- Closes a shackle on a trailer safety chain. The driver takes it right out and puts it back on every trip, in gloves and without tools.
- The shackle, measured along the pin from the outer face of the first ear: plain 11.8 mm hole from 0 to 10.9 mm; open jaw to 33.4 mm; 7/16-14 UNC thread to 44.9 mm. The outer face has a machined flat about 17.9 mm across.
- A chain link of 8 mm round wire, 17 mm wide inside, hangs on the pin anywhere in the jaw and should not rub on thread.
- Load through the link: 7.9 kN without yielding, 15.7 kN without breaking.
- Must stay tight on the road, and accept a locking wire or a spike up to 4 mm.
- Rain, salt and grit; 100,000 a year.

The tapped ear fixes the diameter, 11.11 mm, so strength must come from the steel. The worst case is the link against the threaded ear. Counted between ear centres, the moment at the start of the thread is then 46 N·m at proof load, or about 670 MPa on the root. 42CrMo4 at 33 HRC yields at about 850.

The shank is 46 mm long, so the tip shows 1.1 mm beyond the ear. Thread covers the last 15 mm and starts 2.4 mm inside the jaw, which leaves room for run-out. The round link still touches only plain shank.

A 16 mm collar stops on the machined flat. Friction there and in the greased thread does not lock a finger-tight pin against the shaking of the road. Before every trip the driver must also pass a locking wire through the head and round the shackle's bow, and twist it shut by hand. The head is a flat 4.5 mm thick and 16 mm wide, for finger and thumb, with a 5 mm hole for wire or spike.

I forge the head and collar in one piece with the shank, then turn the shank, collar face and thread. The tip has a 1.2 mm chamfer to find the hole. Phosphate and powder coat protect it, with the thread masked and greased.

The model, in FreeCAD:

```python
"""Screw pin."""

from math import cos, radians, tan

import FreeCAD as App
import Part
from FreeCAD import Vector

PIN_D, PIN_L = 11.11, 46
TIP_CHAMFER, ROOT_R = 1.2, 0.4
CENTRE_DEPTH = 2  # 60 degree centre hole in the tip
COLLAR_D, COLLAR_T = 16, 2
HEAD_L, HEAD_T = 13.5, 4.5  # as wide as the collar
HEAD_CORNER, HEAD_BLEND, HEAD_EDGE = 5, 3, 0.8
HEAD_HOLE, HEAD_HOLE_X = 5, -8  # for a spike or locking wire

X_AXIS = Vector(1, 0, 0)


def pin_head():
    """The collar and the flat head that grows out of it; the collar bears at x = 0."""
    sag = 1 - cos(radians(45))  # inset of a quarter arc's midpoint, per unit radius

    # round bar with a rounded end
    corner_x = -HEAD_L + HEAD_CORNER
    inset = HEAD_CORNER * sag
    corner = Part.Arc(
        Vector(corner_x, COLLAR_D / 2, 0),
        Vector(-HEAD_L + inset, COLLAR_D / 2 - inset, 0),
        Vector(-HEAD_L, COLLAR_D / 2 - HEAD_CORNER, 0),
    ).toShape()
    rest = Part.makePolygon([
        Vector(-HEAD_L, COLLAR_D / 2 - HEAD_CORNER, 0),
        Vector(-HEAD_L, 0, 0),
        Vector(corner_x, 0, 0),
        Vector(corner_x, COLLAR_D / 2, 0),
    ])
    nose = Part.Face(Part.Wire([corner] + rest.Edges)).revolve(
        Vector(0, 0, 0), X_AXIS, 360
    )
    bar = Part.makeCylinder(COLLAR_D / 2, -corner_x, Vector(corner_x, 0, 0), X_AXIS)
    outline = bar.fuse(nose)

    # side view: the collar, blended into the flat head
    z = -COLLAR_D
    blend_x = -COLLAR_T - HEAD_BLEND
    blend_y = HEAD_T / 2 + HEAD_BLEND
    inset = HEAD_BLEND * sag
    collar = Part.makePolygon([
        Vector(-COLLAR_T, -blend_y, z),
        Vector(-COLLAR_T, -COLLAR_D, z),
        Vector(0, -COLLAR_D, z),
        Vector(0, COLLAR_D, z),
        Vector(-COLLAR_T, COLLAR_D, z),
        Vector(-COLLAR_T, blend_y, z),
    ])
    upper_blend = Part.Arc(
        Vector(-COLLAR_T, blend_y, z),
        Vector(-COLLAR_T - inset, HEAD_T / 2 + inset, z),
        Vector(blend_x, HEAD_T / 2, z),
    ).toShape()
    flats = Part.makePolygon([
        Vector(blend_x, HEAD_T / 2, z),
        Vector(-2 * HEAD_L, HEAD_T / 2, z),
        Vector(-2 * HEAD_L, -HEAD_T / 2, z),
        Vector(blend_x, -HEAD_T / 2, z),
    ])
    lower_blend = Part.Arc(
        Vector(blend_x, -HEAD_T / 2, z),
        Vector(-COLLAR_T - inset, -HEAD_T / 2 - inset, z),
        Vector(-COLLAR_T, -blend_y, z),
    ).toShape()
    profile = Part.Wire(collar.Edges + [upper_blend] + flats.Edges + [lower_blend])
    side = Part.Face(profile).extrude(Vector(0, 0, 2 * COLLAR_D))

    head = outline.common(side)
    # the fillet runs on from the end edges around the whole outline of each flat
    end_edges = [
        e for e in head.Edges
        if isinstance(e.Curve, Part.Line) and e.BoundBox.XMax < -HEAD_L + 0.01
    ]
    return head.makeFillet(HEAD_EDGE, end_edges)


shank = Part.makeCylinder(PIN_D / 2, PIN_L, Vector(0, 0, 0), X_AXIS)
tip_edges = [e for e in shank.Edges if e.BoundBox.XMin > PIN_L / 2]
shank = shank.makeChamfer(TIP_CHAMFER, tip_edges)

root = App.BoundBox(
    -ROOT_R, -0.6 * PIN_D, -0.6 * PIN_D,
    ROOT_R, 0.6 * PIN_D, 0.6 * PIN_D,
)
centre = Part.makeCone(
    0,
    CENTRE_DEPTH * tan(radians(30)),
    CENTRE_DEPTH,
    Vector(PIN_L - CENTRE_DEPTH, 0, 0),
    X_AXIS,
)
head_hole = Part.makeCylinder(
    HEAD_HOLE / 2, 2 * HEAD_T, Vector(HEAD_HOLE_X, -HEAD_T, 0), Vector(0, 1, 0)
)

pin = pin_head().fuse(shank)
pin = pin.makeFillet(ROOT_R, [e for e in pin.Edges if root.isInside(e.BoundBox)])
result = pin.cut(centre).cut(head_hole)
Part.show(result)
```
